- Short axle for the roller at the lower end of a scissor arm, which slides along a slotted rail as a camera lift rises.
- All distances are outward from the lift's middle plane.
- Rail: from 16 to 24 mm, with a slot 12.2 mm high.
- Roller: a plain plastic bush, 12 mm outside, 8.1 mm bore, 7 mm long. It must not leave the slot.
- Arm: from 24.5 to 31.5 mm, with a 6 mm hole. It must be held firmly and come off with a screwdriver or key from outside.
- Load: about 110 N on the roller, up or down, if the raised lift pushes against an obstacle.
- Constantly wet with sewage, and not greased.
- 300 pieces a year.

With the arm on one side only, the stub is a small cantilever. It is turned from stainless 303 bar in one chucking, since it lives in sewage without grease.

The journal is 7.96 mm and runs from 16.4 to 24.5 mm, so the bush turns with 0.14 mm of play. A collar 2 mm thick keeps the bush from drifting inward, and the arm keeps it from drifting outward. The collar reaches 0.4 mm into the slot; at 11.5 mm across it passes the 12.2 mm slot without rubbing.

At 24.5 mm the stub steps down to 5.96 mm for the arm's hole. It ends 0.2 mm short of the arm's outer face, so an M4 screw with a washer clamps the arm against the shoulder and not the stub's end.

The weakest section is at that shoulder, where the thread runs inside. The load acts 4.4 mm away: 110 x 4.4 = 484 N mm over 16.6 mm³, or 29 MPa.

CAD program (build123d, mm):

```python
"""Roller stub."""

import math
from build123d import *

SLIP = 0.04  # off a shaft or spigot that slides in
LINK_T = 7
INNER_Y = 24.5
PIN_D = 8
PIN_END = 6
X, Y, Z = Vector(1, 0, 0), Vector(0, 1, 0), Vector(0, 0, 1)
ADD = Mode.ADD
CUT = Mode.SUBTRACT
BELOW = (Align.CENTER, Align.CENTER, Align.MAX)


def facing(at, way, across=None):
    """The place at a point whose z runs along way and whose x runs along across."""
    way = Vector(way)
    return Plane(Vector(at), across or (X if abs(way.X) < 0.999 else Y), way).location


def path(corners, closed=True):
    """Lines through the corners, rounded where a corner has a radius."""
    points, edges, ends = [Vector(c[0], c[1]) for c in corners], [], []
    for k, corner in enumerate(corners):
        here = points[k]
        if len(corner) < 3 or not corner[2]:
            ends.append((here, None, here))
            continue
        back, ahead = (points[k - 1] - here).normalized(), (points[(k + 1) % len(points)] - here).normalized()
        half = math.acos(back.dot(ahead)) / 2
        leg = corner[2] / math.tan(half)
        ends.append((here + back * leg, here + (back + ahead).normalized() * (corner[2] / math.sin(half) - corner[2]), here + ahead * leg))
    for k, (start, middle, end) in enumerate(ends):
        if middle is not None:
            edges.append(Edge.make_three_point_arc(start, middle, end))
        onward = ends[(k + 1) % len(ends)][0]
        if (closed or k + 1 < len(ends)) and (onward - end).length > 1e-6:
            edges.append(Edge.make_line(end, onward))
    return Wire(edges)


def face_up(wire):
    face = Face(wire)
    return face if face.normal_at().Z > 0 else -face


def outline(corners):
    return face_up(path(corners))


def holes(points, way, d, depth, sink=0):
    """Holes that open toward way; sink is the width of a 90 degree countersink or lead-in."""
    with Locations(*[facing(p, way) for p in points]):
        Cylinder(d / 2, depth, align=BELOW, mode=CUT)
        if sink:
            Cone(d / 2, sink / 2, (sink - d) / 2, align=BELOW, mode=CUT)


def turned(steps, edge=0.4, mode=ADD):
    """Revolves (diameter, z) corners about Z; square outside corners get a chamfer."""
    points, corners = [Vector(d / 2, z) for d, z in steps], []
    sense = sum(a.cross(b).Z for a, b in zip(points, points[1:] + points[:1]))
    for k, here in enumerate(points):
        back, ahead = points[k - 1] - here, points[(k + 1) % len(points)] - here
        size = min(edge, 0.4 * back.length, 0.4 * ahead.length)
        if here.X and size > 0.1 and abs(back.dot(ahead)) < 1e-6 and ahead.cross(back).Z * sense > 0:
            corners += [here + back.normalized() * size, here + ahead.normalized() * size]
        else:
            corners.append(here)
    revolve(Plane.XZ * outline([(c.X, c.Y) for c in corners]), Axis.Z, mode=mode)


def stepped(bore, start, *steps):
    """Corners of a shaft or hub from z = start: each step is (diameter, z at its end)."""
    corners, z = [(bore, start)], start
    for d, end in steps:
        corners += [(d, z), (d, end)]
        z = end
    return corners + [(bore, z)]


end = INNER_Y + LINK_T - 0.2
with BuildPart() as stub:
    turned(stepped(0, 14.4, (11.5, 16.4), (PIN_D - SLIP, INNER_Y), (PIN_END - SLIP, end)), 0.2)
    holes([(0, 0, end)], Z, 4, 11.5)

result = stub.part
```
